When a robot's bed tilts, its cargo basket rolls off over the tail. Two of these rollers take the basket over the edge, so that it does not scrape the bed or the hinged gate.

All distances are from the roller's axis, which is also the gate's hinge line:

- The roller turns on a fixed 10 mm steel shoulder screw between two lugs, 52 mm apart inside.
- The bed's end face is 17 mm ahead. The end is a square tube, its top 16 mm above and its edges rounded to 4 mm.
- The last of the bed's own rollers, 60 mm across, turns 112 mm ahead and 10 mm below.
- The shut gate's bottom rail lies 15 mm above.
- The basket's steel runner, 30 mm wide with 3 mm corners, passes 20 mm above and then tips down onto the roller. Its middle lies 17 mm outboard of the roller's middle.
- The loaded basket weighs 2.2 kN and comes down on both rollers; allow double for the drop.
- Mud and rain, no greasing.
- 200 a year.

The bed's rear edge decides the diameter. Under the shut gate's rail, 15 mm above the axis, there is room for a roller 28 mm across, with 1 mm to spare.

That is too small. As the runner tips over the bed's last roller, it lands on the bed's rear edge with such a roller still 1.1 mm below it, and scrapes. So the roller is 32 mm across. The runner then clears the edge by 0.8 mm, and the roller clears the bed's end by 1 mm.

This asks two things of the neighbours. The gate's designer is asked to raise the rail by 2 mm, to 17 mm above the axis, where it clears the roller by 1 mm; at 15 mm the two would overlap by 1 mm. The bed's designer is asked to weld the two lugs to the bed's end on their outer sides only, as a bead between them would touch the roller.

It is 50 mm long, which leaves 1 mm at each lug.

Each roller takes 2.2 kN with the drop. On the 10 mm screw that is 2,200 / (10 x 50) = 4.4 MPa on average. But the runner's flat meets only the outer 20 mm of the roller, so the load lies 10 mm from its end. The bore then bears on about 3 x 10 = 30 mm, with a peak of 2 x 2,200 / (10 x 30) = 15 MPa at that end. For a roller that turns so seldom, this is still low enough for a plain bore without a bush. The bore is 10.2 mm, so some grit does not lock it.

It is turned from 6061-T6 bar, a short job with one bore and broken edges. Hard anodising, 40 µm thick, gives bore and rim a surface that stands wear from steel without grease.

The model, in OpenSCAD:

```openscad
// Tail roller. On the rear gate's axis: the basket tips over these two, clear of the gate.

$fn = 96;

tail_roller = [32, 50, 10.2];  // diameter, length, bore

// Radius and z round a sleeve's wall, the outside first.
function sleeve_profile(d, bore, length, edge = 0.5) =
    let (r = d / 2, b = bore / 2)
    [
        [r - edge, 0], [r, edge], [r, length - edge], [r - edge, length],
        [b + edge, length], [b, length - edge], [b, edge], [b + edge, 0]
    ];

rotate_extrude()
    polygon(sleeve_profile(tail_roller[0], tail_roller[2], tail_roller[1]));
```
